- Closes the top or the bottom of a narrow oil duct at the corner of a transformer tank. There are four ducts, and some are mirror images of the others.
- Datum: the corner where the tank's long face meets the inner face of the finned end wall.
- In plan the duct is a wedge. Along the long face it measures 40.3 to the outside of the header plate. At its tip, 323 out along the end wall, 4.76 is left, which is the header plate's own thickness.
- The end wall's thin sheet stands 10 past the duct's opening.
- Oil pressure up to 0.43 bar; all seams are fillet welds and must be tight.
- Outdoors, painted after welding.
- Yearly need: 1600.

The wedge's plan gives the outline, set back by 3 along the slanting side and at the tip: 37.3 at the root, 2.1 at the tip, 320 long. A cap flush with the header plate's outside would miss the call for fillet welds: it would leave a ledge of 0 on the plate, and so no corner for the weld to lie in. Along the slant the cap still laps the plate by 1.76, of which its broken edge takes 0.5. The weld round the tip closes the last 3 of the duct, which is at most 0.3 wide there.

Strength does not set the thickness. The clear width is 35.5 at most, and a 6.35 plate bends there at about 1 MPa. The seam does: the end wall's sheet stands 10 past the opening, so a cap 6.35 thick leaves a ledge of 3.65 for the fillet weld.

With 1600 a year in mirrored places, one shape should serve everywhere. A flat plate can be turned over, so I keep both faces alike. Of the long sides only the slanting one stays exposed, beyond its weld, and its edges are broken by 0.5 on both faces to hold paint. The cap is laser-cut from S235, which welds to the rest of the tank.

CAD program (CadQuery, mm):

```python
"""Header cap. Its slanting side stays free beyond its weld, and is broken on both faces, so that it serves above and below."""

import cadquery as cq

EDGE = 0.5
TANK_L = 1230
FIN_PITCH = 50
FIN_SHEET = 1.52
FIN_GAP = 6.35
FIN_W = FIN_GAP + 2 * FIN_SHEET
LONG_FINS = 22
LONG_EDGE = 45
LONG_HALF = (LONG_FINS - 1) * FIN_PITCH / 2 + FIN_W / 2 + LONG_EDGE
HEADER_T, HEADER_CAP_T, HEADER_REACH = 4.76, 6.35, 323
HEADER_MOUTH = TANK_L / 2 - LONG_HALF
WELD_LEDGE = 3  # left bare on the header plate for the fillet weld, along the slant and at the tip
HEADER_CAP_L = HEADER_REACH - WELD_LEDGE
HEADER_CAP_TIP = HEADER_T - WELD_LEDGE + WELD_LEDGE * (HEADER_MOUTH - HEADER_T) / HEADER_REACH  # keeps the slant parallel to the plate
HEADER_CAP_SLANT = [(WELD_LEDGE - HEADER_MOUTH, 0), (-HEADER_CAP_TIP, -HEADER_CAP_L)]


cap = (
    cq.Workplane("XY")
    .polyline([(0, 0), *HEADER_CAP_SLANT, (0, -HEADER_CAP_L)])
    .close()
    .extrude(HEADER_CAP_T / 2, both=True)
    .edges("not (|X or |Y or |Z)")
    .chamfer(EDGE)
)

result = cap
```
